This piece closes the front of a 40 mm air cylinder and guides its 16 mm chromed rod at up to 500 mm/s. Depths in mm run back from the cylinder's front face, and nothing may stand ahead of it.

- Housing: 42 mm mouth, then a 30° cone from 4.8 down to a 40 mm bore.
- Retaining ring: occupies 1.8 to 3.55; its lugs reach in to a 32.3 mm circle.
- Air: a 3 mm drilling enters the bore at 12 to 15 and feeds the chamber behind.
- Rod: ground to 15.9 mm before it is chromed; 0.04 of play should be left once both pieces are coated.
- Seals: rod seal 16 × 22 × 4, O-ring 37.5 × 1.5.
- Bumper: 30 mm across and 3 thick, with a 31.2 × 1 barbed flange at its foot. Its struck face lies at 16, and it should stand 1 proud.

Loads: 10 bar, 3 kN forward at the stroke's end, and some side load from the rod. 3,000 a year.

Everything here is round about the rod, so the collar is turned, in 6061-T6. Anodising gives the rod a hard surface to run on directly. The bore is turned to 16 mm, 0.1 mm over the ground rod; the chrome and the anodising take up all but 0.04 mm of that. That running land is 6.5 mm long with its end chamfer, all that remains between the seal groove and the bumper. Its wear needs testing.

The flange is 41.92 mm and ends in a cone that matches the housing, with 0.2 mm of end play so that the ring will enter. Air pushes the flange forward onto the ring. The 28 mm boss passes inside the ring's lugs and ends 0.5 mm below the front face.

The O-ring groove lies at 8.5 to 10.5 mm, ahead of the drilling. Behind it the outside drops to 36 mm, a gallery that carries the air round and into the chamber. The bumper's recess is 2 mm deep, with an undercut 31.4 mm across that holds the barb.

CAD program (FreeCAD, mm):

```python
"""Collar, built about the rod's axis as z, from its own front face at z = 0 toward -z.

That face lies COLLAR_AT behind the cylinder's front face. COLLAR_AT, RING_GROOVE_AT and STEP_AT are depths behind
the cylinder's front face; every other size that ends in _AT is a depth behind the collar's.
"""

from math import radians, tan
import FreeCAD as App
import Part
from FreeCAD import Vector

BORE = 40
ROD_D = 16
EDGE = 0.3
SMALL_EDGE = 0.2
LEAD_ANGLE = 30  # of the lead-ins on the bore and the rod, which squeeze the seals as they pass
LEAD_RUN = 1 / tan(radians(LEAD_ANGLE))
SLIP = 0.08  # off a spigot that is pushed in by hand, before both are anodised
PILOT_D = BORE - SLIP
MOUTH_D = 42
RING_T = 1.75
RING_GROOVE_AT = 1.8  # a shorter land than the standard's; 8 MPa of shear at the 15 bar proof pressure
GASKET_ROOT_D = 37.6
GASKET_GROOVE_W = 2
COLLAR_AT = 0.5
COLLAR_BOSS_D = 28
COLLAR_BOSS_R = 1.2
COLLAR_BOSS_EDGE = 0.5
COLLAR_LIP_D = 16.6
COLLAR_L = 14.5
STEP_AT = 4.8  # a cone from mouth to bore, ahead of the front port, leads the seals in and stops the collar
STEP_L = (MOUTH_D - BORE) / 2 * LEAD_RUN
COLLAR_PLAY = 0.2  # end play that lets the ring in; the air holds the collar forward against it
COLLAR_GASKET_AT = 8
GALLERY_AT = 11.5  # the front port's air runs round here
GALLERY_D = 36
ROD_SEAL_D = 22
ROD_SEAL_AT = 1.5
ROD_SEAL_GROOVE_W = 4.5
COLLAR_FLANGE_AT = RING_GROOVE_AT + RING_T - COLLAR_AT
COLLAR_SPIGOT_AT = STEP_AT + STEP_L + SLIP / 2 * LEAD_RUN - COLLAR_PLAY - COLLAR_AT
COLLAR_FLANGE_D = MOUTH_D - SLIP
COLLAR_SPIGOT = [(COLLAR_FLANGE_D, COLLAR_SPIGOT_AT - STEP_L), (PILOT_D, COLLAR_SPIGOT_AT),
                 (PILOT_D, GALLERY_AT - EDGE), (PILOT_D - 2 * EDGE, GALLERY_AT),
                 (GALLERY_D, GALLERY_AT), (GALLERY_D, COLLAR_L - EDGE), (GALLERY_D - 2 * EDGE, COLLAR_L)]
FRONT_BUMPER = (22, 30)  # bore, outside
BUMPER_SUNK = 2
UNDERCUT = 0.7
UNDERCUT_W = 1.1


def half_section(points):
    """The face to revolve about z, from (diameter, depth) corners."""
    corners = [Vector(d / 2, 0, -depth) for d, depth in points]
    return Part.Face(Part.makePolygon(corners + corners[:1]))


def band(inner_d, outer_d, at, width):
    """The half section of a plain ring or groove."""
    return half_section([(inner_d, at), (outer_d, at), (outer_d, at + width), (inner_d, at + width)])


def bumper_seat(bumper, face_at):
    """The half section of a bumper's undercut recess in a rear face."""
    d, floor = bumper[1], face_at - BUMPER_SUNK
    return half_section([(0, floor), (d + 2 * UNDERCUT, floor), (d + 2 * UNDERCUT, floor + UNDERCUT_W), (d, floor + UNDERCUT_W),
                         (d, face_at - EDGE), (d + 2 * EDGE, face_at), (0, face_at)])


def turned(section):
    """The solid that a half section sweeps about z."""
    return section.revolve(Vector(0, 0, 0), Vector(0, 0, 1), 360)


floor = COLLAR_L - BUMPER_SUNK
collar = turned(half_section([(0, 0), (COLLAR_BOSS_D - 2 * COLLAR_BOSS_EDGE, 0), (COLLAR_BOSS_D, COLLAR_BOSS_EDGE),
                              (COLLAR_BOSS_D, COLLAR_FLANGE_AT), (COLLAR_FLANGE_D - 2 * SMALL_EDGE, COLLAR_FLANGE_AT),
                              (COLLAR_FLANGE_D, COLLAR_FLANGE_AT + SMALL_EDGE), *COLLAR_SPIGOT, (0, COLLAR_L)]))
boss_root = [e for e in collar.Edges if isinstance(e.Curve, Part.Circle)
             and abs(e.Curve.Radius - COLLAR_BOSS_D / 2) < 1e-4
             and abs(e.Curve.Center.z + COLLAR_FLANGE_AT) < 1e-4]
collar = collar.makeFillet(COLLAR_BOSS_R, boss_root)
# The rod runs in the anodised land behind the seal
collar = collar.cut(turned(half_section([
    (0, 0), (COLLAR_LIP_D + 2 * SMALL_EDGE, 0), (COLLAR_LIP_D, SMALL_EDGE), (COLLAR_LIP_D, ROD_SEAL_AT),
    (ROD_D, ROD_SEAL_AT), (ROD_D, floor - EDGE), (ROD_D + 2 * EDGE, floor), (0, floor)])))
collar = collar.cut(turned(band(0, ROD_SEAL_D, ROD_SEAL_AT, ROD_SEAL_GROOVE_W)))
collar = collar.cut(turned(band(GASKET_ROOT_D, BORE, COLLAR_GASKET_AT, GASKET_GROOVE_W)))
collar = collar.cut(turned(bumper_seat(FRONT_BUMPER, COLLAR_L)))

result = collar.removeSplitter()
Part.show(result)
```
